A 66 kg drone stands on two of these runners, one on each side. Distances are fore and aft from the runner's middle.
- Two leg fittings, bored 25.2 and 40 long, sit at ±108. Each has an M4 locating screw.
- Plastic wear sleeves, bored 25.4 and 36 outside, slide on from each end up to the fittings. An M4 screw at ±143 pins each. Only the sleeves touch the ground.
- A rubber cap covers the last 25 mm at each end.
- All four screws come from the outboard side, 20° above level.
- The drone must not tip over on a 20° slope; its centre of gravity is at most 670 above the ground. The two downhill ends then carry at most 324 N each.
- Wet grass, gravel, concrete. 240 a year.

The slope sets the length. Standing at 20° with the weight 670 up needs ground contact 670 × tan 20° = 244 mm from the middle. I make the runner 660 long. Less the caps, the sleeves reach 305, good for 24°.

The fittings ask for a 25 mm tube. Drawn 6061 with a 1.5 wall is enough: 324 N at the sleeve's end, 177 beyond the fitting, gives 57 N·m and 93 MPa. In a level landing the ground presses mostly close to the fittings, so the overhang sees little of it. A hard landing on one tip would bend the tube, and I accept that for a piece that is a sawn length of stock.

It has four holes of 4.2, all in one line and through one wall, so a single jig setting drills them. They face outboard and up, away from stones. The ends stay plain, and the runner is the same for left and right.

The part in CadQuery (millimetres):

```python
"""Skid, along x from one end, so its middle is at x = 330; z points to the side that the screws come from, outboard and 20° above level."""

import cadquery as cq

LEG_D = 25
TUBE_WALL = 1.5
PEG_HOLE = 4.2  # in a tube, for the M4 screw that places it
STRUT_Y = 108
SKID_L = 660
SHOE_PEG = 15
TEE_L = 40
SHOE_START = STRUT_Y + TEE_L / 2  # each sleeve reaches from its tee to its cap

SKID_HOLES = [(SKID_L / 2 + s * y, 0) for s in (-1, 1) for y in (STRUT_Y, SHOE_START + SHOE_PEG)]

holes = cq.Workplane("XY").pushPoints(SKID_HOLES).circle(PEG_HOLE / 2).extrude(LEG_D)

result = (
    cq.Workplane("YZ")
    .circle(LEG_D / 2)
    .circle(LEG_D / 2 - TUBE_WALL)
    .extrude(SKID_L)
    .cut(holes)
)
```
